A welded machine frame stands on four legs, each on an adjustable levelling foot. This part closes the lower end of a leg and takes the foot's stem.

- Leg: upright square steel tube, 40 x 40 x 4 mm, outer corner radius 6 mm; the part is welded to its end.
- Round the joint: 1.5 mm sheet panels lie flat on the leg's two outer sides and reach down to the part's underside. On the other two sides 40 mm square rails are welded to the leg, from the joint upward.
- Foot: M16 stem on the leg's axis, its top 35 mm above the part's underside when set; it is screwed up or down to level the machine and locked by a nut from below.
- Load: the machine weighs 370 kg. On an uneven floor two feet may carry all of it, so 1.8 kN on one.
- Indoor workshop floor; the frame is coated after welding.
- 480 a year.

The part needs a thread long enough for an M16 stem and an edge to weld to the tube. A flat plate does both. It is laser-cut from 15 mm S235, which welds readily to the leg, and tapped M16 right through, so that the stem can run on up into the hollow tube. The thread is plugged while the frame is coated, or the coating would jam the stem.

The outline repeats the tube's: 40 x 40 mm with 6 mm corners. Nothing of the plate stands out past the leg, but this leaves no ledge for a fillet weld, and a bead on the flush sides would hold off the panels and rails. With a square upper edge, most of that bead would be ground away again. So this edge is milled to a bevel of 3 mm x 45° all round: the weld lies in it, and is ground flush before the rails and panels go on. Inside the bevel, 1 mm of the tube's 4 mm wall still stands on the plate and sets the leg square.

The thickness gives nearly one diameter of thread. With half of the thread's cylinder carrying, 1.8 kN makes 1800 / (0.5 x π x 14 x 15) = 5.5 N/mm² of shear, so strength is no concern. A thin plate with a welded nut would also carry the load, but it adds a piece and a weld that can pull the thread out of square.

The part in build123d (millimetres):

```python
"""Foot plate."""

import math
from collections import namedtuple
from build123d import *

TUBE = 40
TUBE_WALL = 4
BACK_STOCK = 1.5
G_EIGHTH, C_MOUNT = 9.73, 25.4  # pipe thread G1/8; lens thread 1-32 UN
PLATE_T = 15
WELD_BEVEL = 3  # of the upper edge; the weld to the leg lies in it


def hull(circles, inset=0.0):
    """The outline that a band takes round circles (x, y, radius), listed anticlockwise."""
    runs = []
    for (x0, y0, r0), (x1, y1, r1) in zip(circles, [*circles[1:], circles[0]]):
        out = math.atan2(y1 - y0, x1 - x0) - math.acos((r0 - r1) / math.hypot(x1 - x0, y1 - y0))
        runs.append(out)
    edges = []
    for k, (x, y, r) in enumerate(circles):
        come, go, (nx, ny, nr) = runs[k - 1], runs[k], circles[(k + 1) % len(circles)]
        on = lambda a, x=x, y=y, r=r: Vector(x + (r - inset) * math.cos(a), y + (r - inset) * math.sin(a))
        edges += [Edge.make_three_point_arc(on(come), on(come + (go - come) % math.tau / 2), on(go)), Edge.make_line(on(go), on(go, nx, ny, nr))]
    return Wire(edges)


def corners(x0, x1, y0, y1, r):
    """The circles in the corners of a rounded rectangle."""
    return [(x1 - r, y1 - r, r), (x0 + r, y1 - r, r), (x0 + r, y0 + r, r), (x1 - r, y0 + r, r)]


def turned(profile, at=Location()):
    """A solid of revolution about Z through points (diameter, z)."""
    return Solid.revolve(Face(Wire.make_polygon([(d / 2, 0, z) for d, z in profile])), 360, Axis.Z).moved(at)


def rod(d, z0, z1, at=Location()):
    return Solid.make_cylinder(d / 2, z1 - z0, Plane.XY.offset(z0)).moved(at)


def prism(circles, z0, z1, at=Location()):
    return Solid.extrude(Face(hull(circles)), (0, 0, z1 - z0)).moved(at * Pos(0, 0, z0))


def block(x0, x1, y0, y1, z0, z1):
    return Solid.make_box(x1 - x0, y1 - y0, z1 - z0, Plane((x0, y0, z0)))


PITCH = {3: 0.5, 4: 0.7, 5: 0.8, 6: 1, 8: 1.25, G_EIGHTH: 0.907, 10: 1.5, 12: 1, 16: 2, 17: 1, 20: 1.5, 22: 1.5, C_MOUNT: 0.794}
TAP_DRILL = {3: 2.5, 4: 3.3, 5: 4.2, 6: 5, 8: 6.8, G_EIGHTH: 8.8, 10: 8.5, 16: 14}
POINT = math.tan(math.radians(20)) / 2  # of a 140 degree drill, for each mm of diameter
CENTRE = [(0, 0)]
LEAD = 0.5
Facing = namedtuple("Facing", "at")
Seat = namedtuple("Seat", "at d depth above fit", defaults=(0, False))  # above: how far the metal rises over the frame
Pocket = namedtuple("Pocket", "at outline depth above", defaults=(0,))
Holes = namedtuple("Holes", "at points d depth above", defaults=(0,))
Tapped = namedtuple("Tapped", "at points d depth above", defaults=(0,))
Reamed = namedtuple("Reamed", "at points d depth above beyond", defaults=(0, 0.6))  # beyond: how much deeper the drill goes
BackFace = namedtuple("BackFace", "at d depth bore")  # the far side of a wall of that depth, faced through its bore
FaceGroove = namedtuple("FaceGroove", "at bore d depth")
DowelSlot = namedtuple("DowelSlot", "at width depth")  # along the frame's X
SLOT_RUN = 1  # between the centres of its round ends


def slot_outline(cut):
    return [(x, 0, cut.width / 2) for x in (SLOT_RUN / 2, -SLOT_RUN / 2)]


def drilled_depth(cut):
    """How deep the drill's full diameter goes."""
    return cut.depth + (2 * PITCH[cut.d] if isinstance(cut, Tapped) else cut.beyond if isinstance(cut, Reamed) else 0)


def drill_size(cut):
    return TAP_DRILL[cut.d] if isinstance(cut, Tapped) else round(cut.d - 0.2, 1) if isinstance(cut, Reamed) else cut.d


def cutters(cut):
    """What a feature takes away."""
    if isinstance(cut, Facing):
        return [block(-400, 400, -400, 400, 0, 20).moved(cut.at)]
    if isinstance(cut, Pocket):
        return [prism(cut.outline, -cut.depth, cut.above + 0.01, cut.at)]
    if isinstance(cut, DowelSlot):
        return [prism(slot_outline(cut), -cut.depth, 0.01, cut.at)]
    if isinstance(cut, BackFace):
        return [rod(cut.d, -cut.depth - 2 * BACK_STOCK, -cut.depth, cut.at)]
    if isinstance(cut, FaceGroove):
        return [turned([(cut.bore, 0), (cut.bore, -cut.depth), (cut.d, -cut.depth), (cut.d, 0)], cut.at)]
    if isinstance(cut, Seat):
        mouth = [(cut.d, -LEAD), (cut.d + 2 * LEAD, 0), (0, 0)] if cut.fit and not cut.above else [(cut.d, cut.above), (0, cut.above)]
        return [turned([(0, -cut.depth), (cut.d, -cut.depth), *mouth], cut.at)]
    core, deep = drill_size(cut), drilled_depth(cut)
    step = [(core, -cut.depth), (cut.d, -cut.depth)] if core != cut.d else []
    hole = turned(dict.fromkeys([(0, -deep - POINT * core), (core, -deep), *step, (cut.d, cut.above), (0, cut.above)]))
    return [hole.moved(cut.at * Pos(p)) for p in cut.points]


def machine(cuts):
    """Cuts the features into the part that is being built: faces first, then seats and pockets, then holes."""
    for kinds in ((Facing,), (Seat, Pocket, DowelSlot, BackFace, FaceGroove), (Holes, Tapped, Reamed)):
        if tools := [tool for cut in cuts if isinstance(cut, kinds) for tool in cutters(cut)]:
            add(tools, mode=Mode.SUBTRACT)


Sheet = namedtuple("Sheet", "flat t bends cuts", defaults=((), ()))


def k_factor(radius, t):
    return 0.38 if radius <= t else 0.43 if radius <= 3 * t else 0.5


def allowance(bend, t):
    return math.radians(bend.angle) * (bend.radius + k_factor(bend.radius, t) * t)


def folded(flat, t, bends=()):
    """The solids of a flat sketch after the brake."""
    rest, parts = Solid.extrude(flat.face(), (0, 0, t)), []
    for bend in bends:
        turn = Rot(0, 0, {"+X": 0, "+Y": 90, "-X": 180, "-Y": 270}[bend.side])
        sheet, far = rest.moved(turn.inverse()), 3000
        keep = sheet.intersect(block(-far, bend.start, -far, far, -1, t + 1)).solid()
        wing = sheet.intersect(block(bend.start + allowance(bend, t), far, -far, far, -1, t + 1)).solid()
        hinge = Axis((bend.start, 0, t + bend.radius), (0, -1, 0))
        root = wing.moved(Pos(-allowance(bend, t), 0, 0))
        parts += [Solid.revolve(root.faces().sort_by(Axis.X)[0], bend.angle, hinge).moved(turn), root.rotate(hinge, bend.angle).moved(turn)]
        rest = keep.moved(turn)
    return [rest, *parts]


def taps(t, points, d):
    return Tapped(Pos(0, 0, t), points, d, t + 2 * PITCH[d])


TUBE_R = 1.5 * TUBE_WALL


def oblong(x0, x1, y0, y1, r=0):
    return Face(hull(corners(x0, x1, y0, y1, r)) if r else Wire.make_polygon([(x0, y0), (x1, y0), (x1, y1), (x0, y1)]))


def centred(size, at=(0, 0), r=0):
    return oblong(at[0] - size[0] / 2, at[0] + size[0] / 2, at[1] - size[1] / 2, at[1] + size[1] / 2, r)


def blank(outline, *openings):
    """A flat from faces that make up its outline, less its openings."""
    with BuildSketch() as flat:
        add(outline)
        if holes := [face for group in openings for face in group]:
            add(holes, mode=Mode.SUBTRACT)
    return flat.sketch


def foot_plate():
    return Sheet(blank(centred((TUBE, TUBE), r=TUBE_R)), PLATE_T, cuts=[taps(PLATE_T, CENTRE, 16)])


sheet = foot_plate()

with BuildPart() as part:
    add(folded(sheet.flat, sheet.t, sheet.bends))
    chamfer(part.edges().group_by(Axis.Z)[-1], WELD_BEVEL)  # before the thread is cut, whose mouth stays as it is
    machine(sheet.cuts)

result = part.part
```
